- Iron body under one row of eight magnets in a servo rotor. Three stand in line on the shaft; 12,000 a year.
- Magnets: flat-backed, 20 mm wide, 25.2 mm long, 3.7 mm thick, bonded on. Their backs lie 26.5 mm off the axis.
- Shaft seat: 25.035 to 25.048 mm, shrink fit, no key. Rows follow at 25.4 mm.
- Each row must stand 5 degrees on from the row in front, to smooth the torque, without a jig.
- A flywheel behind the last core has two opposite 6 mm holes, 19.5 mm off the axis.
- The front core must accept brass balance weights, 5 mm across and 5 mm long.
- Each core passes a third of the 19.8 N m peak, at up to 3500 rpm.

The cores can set their own angle if the right bumps are moulded into them, and pressed iron powder gives such shapes at no extra cost. One press tool then makes all three.

The body is an octagon, 53 mm across flats, with a rib 0.9 mm high between flats that locates each magnet with 0.1 mm to spare on either side. The front face has eight tapered pockets, 6 mm wide and 5 mm deep, one under each pole. The rear face has two studs, 5.8 mm wide, set 5 degrees off the pockets' pitch. Whichever pockets they enter, the next core comes out turned by 5 degrees.

The free pockets of the front core take the balance weights. At 19.5 mm off the axis they leave about 4 mm of iron to the bore and to the magnets.

Sintering isn't accurate enough for a shrink fit, so the bore is finished to 25 H7. At the loosest it should hold some 60 N m, an estimate still to be tested, against 6.6 N m.

The model, in FreeCAD:

```python
"""Rotor core."""

import math
import FreeCAD as App
import Part
from FreeCAD import Vector

LEAD_IN = 0.5
POLES = 8
ROW_L = 25.4
SKEW = 5
CORE_AF, CORE_BORE, CORE_RIB = 53, 25, 0.9
POCKET_R, POCKET_D, POCKET_DEPTH, POCKET_DRAFT = 19.5, 6, 5, 5  # one under each pole; they take balance weights, or the studs of the core in front
STUD_D, STUD_H = 5.8, 2
MAGNET_W = 20
MAGNET_PLAY = 0.1


def polar(radius, angle):
    return radius * math.cos(math.radians(angle)), radius * math.sin(math.radians(angle))


def lean(height, angle):
    return abs(height) * math.tan(math.radians(angle))


def turned(point, angle):
    return tuple(App.Rotation(Vector(0, 0, 1), angle).multVec(Vector(*point)))[:2]


POLE_ANGLES = [360 / POLES * k for k in range(POLES)]
STUD_ANGLES = (90, 270)


def outline(corners):
    """A face through corners (x, y, radius)."""
    points = [Vector(x, y, 0) for x, y, _ in corners]
    arcs = []
    for i, (x, y, radius) in enumerate(corners):
        point = points[i]
        back = (points[i - 1] - point).normalize()
        ahead = (points[(i + 1) % len(points)] - point).normalize()
        half = back.getAngle(ahead) / 2
        inward = (back + ahead).normalize()
        setback = radius / math.tan(half)
        middle = point + inward * (radius / math.sin(half) - radius)
        arcs.append(Part.Arc(point + back * setback, middle, point + ahead * setback).toShape())
    edges = []
    for i, arc in enumerate(arcs):
        following = arcs[(i + 1) % len(arcs)]
        edges += [arc, Part.makeLine(arc.Vertexes[-1].Point, following.Vertexes[0].Point)]
    return Part.Face(Part.Wire(edges))


def core_corners():
    """Eight flats for the magnets, with a locating rib between each two."""
    flat, side = CORE_AF / 2, MAGNET_W / 2 + MAGNET_PLAY
    return [turned((x, y, 0), angle) + (radius,) for angle in POLE_ANGLES
            for x, y, radius in ((flat + CORE_RIB, -side, 0.4), (flat, -side, 0.2), (flat, side, 0.2), (flat + CORE_RIB, side, 0.4))]


def core_pockets():
    return [Part.makeCone(POCKET_D / 2 - lean(POCKET_DEPTH, POCKET_DRAFT), POCKET_D / 2, POCKET_DEPTH,
                          Vector(*polar(POCKET_R, angle), ROW_L - POCKET_DEPTH)) for angle in POLE_ANGLES]


def core_studs():
    """They stand off the pockets' pitch by the skew, so that the next core seats only at the right angle, whichever pockets they enter."""
    return [Part.makeCone(STUD_D / 2 - lean(STUD_H, POCKET_DRAFT), STUD_D / 2, STUD_H,
                          Vector(*polar(POCKET_R, angle + SKEW), -STUD_H)) for angle in STUD_ANGLES]


pockets, studs = core_pockets(), core_studs()
core = outline(core_corners()).extrude(Vector(0, 0, ROW_L))
core = core.cut(Part.makeCylinder(CORE_BORE / 2, ROW_L))
core = core.fuse(studs).removeSplitter()
core = core.cut(pockets)
core = core.cut(Part.makeCone(CORE_BORE / 2, CORE_BORE / 2 + LEAD_IN, LEAD_IN, Vector(0, 0, ROW_L - LEAD_IN)))

result = core
Part.show(result)
```
